Two rear landing legs of a cargo drone bolt to a 3 mm aluminium bulkhead that is too thin for their bolts. This part lies between bulkhead and legs and ties the legs together.

Datum: centre line at the belly; x across, y up the bulkhead.

- Leg bolts, M8: (±167, 40), (±121, 85), (±75, 131).
- Bolts to the central beam, M6: (±39, 120), (±39, 176).
- The bulkhead's foot flange starts at y = 6 and bends away from this part. It should share the load.
- Keep free the triangular opening (±75, 62), (0, 132), with 18 mm corner radii.
- Tails of 3.2 mm rivets stand out at (0, 42) and (±90, 42).
- The skin closes in from x = ±275 at the belly to the centre at y = 320.
- In a hard landing each foot, 1,165 mm out, takes 990 N upward.
- Outdoor use; 20 a year.

The bolts set the material. A foot load of 990 N acts 1,044 mm outside the middle bolt, and the outer two bolts are 130 mm apart, so each sees 990 × 1,044 / 130 = 8 kN. On an 8 mm bolt in 5 mm of plate that is 200 MPa of bearing. 7075-T6 takes this easily. It is laser-cut flat and anodised against the weather.

Both feet push up, so their moments meet in the middle of the plate. I keep it in one piece from leg to leg, with a bar above and a bar below the triangular opening. The outline is 390 mm wide low down and narrows to 110 mm at y = 192, which follows the bolts and stays clear of the skin.

The lower edge reaches down to y = 4. An M6 hole at (±160, 14) ties the plate to the bulkhead just above its foot bend, so the foot shares the pull. Three 8 mm holes clear the rivet tails.

The part in OpenSCAD (millimetres):

```openscad
// Leg plate.

$fn = 96;

nose_y = -1310;
nose_z = 132;
pod_pitch = 18;
light_t = 1.5;
web_t = 3;
rivet_d = 3.2;
clearance_6 = 6.6;  // holes for screws
clearance_8 = 8.5;
leg_below = 17;  // from the belly to the tube's end
rear_leg_x = [205, 1165];
spigot_flat = 14;
rear_spigot_bolts = [70, 135, 200];
// it ties the rear spigots to each other and to the spine
leg_plate_t = 5;
leg_plate_half = [[175, 4], [195, 20], [195, 42], [55, 192]];
leg_plate_bolt_at = [160, 14];  // close to the bulkhead's foot, which passes the rear legs' pull into the belly
rear_web_y = 1150;
rear_web_lean = 11.5;
rear_window = [[-75, 62], [75, 62], [0, 132]];
spine_bolt_x = 39;
floor_h = 24;

rear_web_z = nose_z + (rear_web_y - nose_y) * tan(pod_pitch);
belly_tilt = pod_pitch - rear_web_lean;  // between the belly and the bulkhead's normal

// The y on the bulkhead, at depth z from its back, of a point h above the belly.
function above_belly(h, z) = (h - z * sin(belly_tilt)) / cos(belly_tilt);

// The same for a point h above the ground.
function above_ground(h, z) = (h - rear_web_z + z * sin(rear_web_lean)) / cos(rear_web_lean);

function symmetric(half) =
    concat(half, [for (i = [len(half) - 1 : -1 : 0]) [-half[i].x, half[i].y]]);

function both(spots) = concat(spots, [for (p = spots) [-p.x, p.y]]);

// The right leg's axis lies behind the plate.
leg_z = -leg_plate_t - spigot_flat;
leg_top = [rear_leg_x[0], above_belly(0, leg_z)];
leg_foot = [rear_leg_x[1], above_ground(0, leg_z)];
leg_up = (leg_top - leg_foot) / norm(leg_top - leg_foot);

web_bolts = [for (z = rear_spigot_bolts) leg_top + leg_up * (z - leg_below)];
spine_end_bolts = [for (z = [1050, 1105]) [spine_bolt_x, above_ground(z, -leg_plate_t)]];
floor_tab_rivets = [for (x = [-90, 0, 90]) [x, above_belly(floor_h + 18, web_t + light_t)]];

module holes(spots, d) {
    for (p = spots)
        translate(p)
            circle(d = d);
}

module rounded(points, r) {
    offset(r = r)
        offset(delta = -r)
            polygon(points);
}

linear_extrude(height = leg_plate_t)
    difference() {
        rounded(symmetric(leg_plate_half), 8);
        rounded(rear_window, 18);
        holes(both(web_bolts), clearance_8);
        holes(both(concat(spine_end_bolts, [leg_plate_bolt_at])), clearance_6);
        holes(floor_tab_rivets, 2.5 * rivet_d);
    }
```
